A mower's engine drives a generator through one narrow wedge belt of SPZ section, and this is the pulley on the engine. The crankshaft is 25 mm in diameter with an 8 mm wide key, and has a 32 mm collar as its shoulder. The belt's middle must run 16 mm below that shoulder. Under the pulley an 80 mm blade hub is bolted up the shaft, and its clamping force passes through the pulley. The generator's pulley has a 56 mm datum diameter and should turn about 1.9 times as fast as the engine's 2,800 rpm. The load is some 4 N m. A guard leaves 120 mm of width, and grass dust gets in. Yearly need: 800.

The speed ratio sets the datum diameter: 1.9 × 56 mm is about 106 mm. An SPZ groove's datum lies 2 mm below the rim, so the outside is 110 mm, which leaves 5 mm to the guard on each side. At this diameter the standard groove angle is 38 degrees; the groove is 9.7 mm wide at the top and 11 mm deep.

The rim is 16 mm wide with the groove in its middle. A 44 mm hub behind it brings the length to 24 mm. This puts the belt 16 mm from the shoulder and gives the clamping force a straight path from the blade hub to the collar.

I turn it from C45. At 800 a year that needs no pattern, and groove and bore can be cut true to each other. The keyway is broached 3.3 mm deep and leaves 6 mm of hub wall.

The model, in FreeCAD:

```python
"""Engine pulley."""

from math import radians, tan

import FreeCAD as App
import Part
from FreeCAD import Vector

EDGE = 0.5  # lead-in on turned edges
KEYWAY = {25: (8, 7, 4, 3.3), 17: (5, 5, 3, 2.3)}  # DIN 6885 by shaft: width, height, depth in the shaft and in the hub
CRANK_D = 25
ENGINE_PULLEY = (110, 44, CRANK_D, 38)
PULLEY_L = 24
PULLEY_RIM = 16
GROOVE_W = 9.7
GROOVE_DEPTH = 11


def turned(profile):
    """A piece of the half section (r, z), about z."""
    points = [Vector(r, 0, z) for r, z in profile]
    face = Part.Face(Part.makePolygon(points + points[:1]))
    return face.revolve(Vector(0, 0, 0), Vector(0, 0, 1), 360)


def keyway(bore):
    """A hub's keyway toward +x."""
    width, _, _, depth = KEYWAY[bore]
    return Part.makeBox(bore / 2 + depth, width, PULLEY_L, Vector(0, -width / 2, 0))


def vee_width(depth, angle):
    return GROOVE_W - 2 * depth * tan(radians(angle / 2))


def pulley(d, hub, bore, angle):
    """z = 0 is the rim's outer face; the hub bears on the shaft's shoulder."""
    r, middle, floor = d / 2, PULLEY_RIM / 2, vee_width(GROOVE_DEPTH, angle)
    body = turned([(bore / 2 + EDGE, 0), (r - EDGE, 0), (r, EDGE), (r, middle - GROOVE_W / 2), (r - GROOVE_DEPTH, middle - floor / 2), (r - GROOVE_DEPTH, middle + floor / 2),
                   (r, middle + GROOVE_W / 2), (r, PULLEY_RIM - EDGE), (r - EDGE, PULLEY_RIM), (hub / 2, PULLEY_RIM), (hub / 2, PULLEY_L - EDGE), (hub / 2 - EDGE, PULLEY_L),
                   (bore / 2 + EDGE, PULLEY_L), (bore / 2, PULLEY_L - EDGE), (bore / 2, EDGE)])
    return body.cut(keyway(bore)).removeSplitter()


result = pulley(*ENGINE_PULLEY)
Part.show(result)
```
